Behind the dark window of a robot vacuum's bumper, nine infrared modules must be held in line and kept from dazzling each other. Datum: body axis at floor level, x backwards, z up; bearings are from the nose.

- Seven emitter-receiver pairs at 0, ±35, ±47 and ±77°; two single receivers at ±8.5°.
- Each module: 10.2 wide, 14 high, 6.5 deep, back face at radius 142.8, lens axis at z 46.5. A pair's lenses span 8 mm. Leads leave upwards.
- The bumper's inner face is at radius 151.4 at z 35 and 151.1 at z 59.
- Two bosses on the bumper, 5.1 across with pilot holes for 2.2 mm screws, end at x −127, y ±70, z 51.
- Two spring seats, 6.6 across, come through at y ±43, z 42.5.
- Knocks from the bumper; indoor dust. 200,000 are needed yearly.

The part has to be opaque and hold nine modules at fixed angles, so it is one black ABS injection moulding: a curved wall, 1.8 mm thick at its foot and 1.3 at its top, with a 1.5 mm floor, from z 35 to 55.

Each module drops into its own box from above and is glued there, since the box has no clip and a knock could lift the module out of its open top. The pocket is 10.8 mm wide, and 1.5 mm side walls block stray light from the next module. A 9 mm slot in front, from z 43 up, frames the 8 mm span of the lenses.

Everything that passes through the wall is a slot open to the top: the lens windows, the clearances for the spring seats and the screw slots. The mould therefore opens straight up and down with no slide, although the openings face nine different ways.

At y ±70 a 1.7 mm tab lies against each boss and takes a screw from behind. The outer wall stays about 0.3 mm clear of the bumper, so only the two bosses locate it.

The part in CadQuery (millimetres):

```python
"""Sensor carrier. Masks the infrared pairs from each other behind the window"""

import cadquery as cq

THIN = 1.6
DRAFT = 1
RIB_DRAFT = 0.6
CLEAR = 2.5
RIM = 155
SHELF_R = 147.5
PUSH_Y, PUSH_Z = 43, 42.5  # return springs and switch pegs
CARRIER_X, CARRIER_Y, CARRIER_Z = -127, 70, 51  # screws of the sensor carrier
CARRIER_FOOT = 35
SENSOR_R = 142.8
OBSTACLE_BEARINGS = [-77, -47, -35, 0, 35, 47, 77]
RECEIVER_BEARINGS = [-8.5, 8.5]


def slab(x0, x1, y0, y1, start, end, angle=DRAFT):
    """A block drawn from one level to another, narrowing by the draft on its way."""
    block = cq.Workplane("XY").rect(x1 - x0, y1 - y0).extrude(abs(end - start), taper=angle)
    if end < start:
        block = block.rotate((0, 0, 0), (1, 0, 0), 180)
    return block.translate(((x0 + x1) / 2, (y0 + y1) / 2, start))


def turned(*points, sweep=360, middle=180):
    """A profile of (radius, height) turned about z, evenly to both sides of the angle middle."""
    return (
        cq.Workplane("XZ")
        .polyline(points)
        .close()
        .revolve(sweep, (0, 0, 0), (0, 1, 0))
        .rotate((0, 0, 0), (0, 0, 1), middle - sweep / 2)
    )


def both_sides(shape):
    return shape.union(shape.mirror("XZ"))


floor, top, outer = CARRIER_FOOT + 1.5, 55, 150.9
carrier = turned(
    (SHELF_R, CARRIER_FOOT),
    (outer + 0.2, CARRIER_FOOT),
    (outer - 0.1, top),
    (outer - 1.4, top),
    (outer - 1.65, floor),
    (SHELF_R, floor),
    sweep=170,
).cut(slab(-22, 0, -RIM, RIM, top + 1, CARRIER_FOOT - 1))

inside = turned((0, CARRIER_FOOT), (outer - 0.3, CARRIER_FOOT), (outer - 0.6, top), (0, top))
for bearing in OBSTACLE_BEARINGS + RECEIVER_BEARINGS:
    turn = (0, 0, 0), (0, 0, 1), 180 - bearing
    housing = slab(SENSOR_R - 1.6, outer, -6.9, 6.9, CARRIER_FOOT, top - 3, RIB_DRAFT)
    pocket = slab(SENSOR_R - 0.2, outer - 1.5, -5.4, 5.4, top + 1, floor, RIB_DRAFT)
    window = slab(outer - 3, RIM, -4.5, 4.5, top + 1, 43)
    carrier = (
        carrier.union(housing.rotate(*turn).intersect(inside))
        .cut(pocket.rotate(*turn))
        .cut(window.rotate(*turn))
    )

post = slab(
    -140, CARRIER_X + THIN + 0.15, CARRIER_Y - 5, CARRIER_Y + 5, CARRIER_FOOT, top, RIB_DRAFT
).intersect(inside)
carrier = carrier.union(both_sides(post))
for y, half, back, low in (
    (CARRIER_Y, 3.4, CARRIER_X + 0.05, floor),
    (CARRIER_Y, CLEAR / 2 + 0.1, -120, CARRIER_Z - 1.3),
    (PUSH_Y, 4, -130, PUSH_Z - 3.8),
):
    carrier = carrier.cut(both_sides(slab(-RIM, back, y - half, y + half, top + 1, low, RIB_DRAFT)))

result = carrier
```
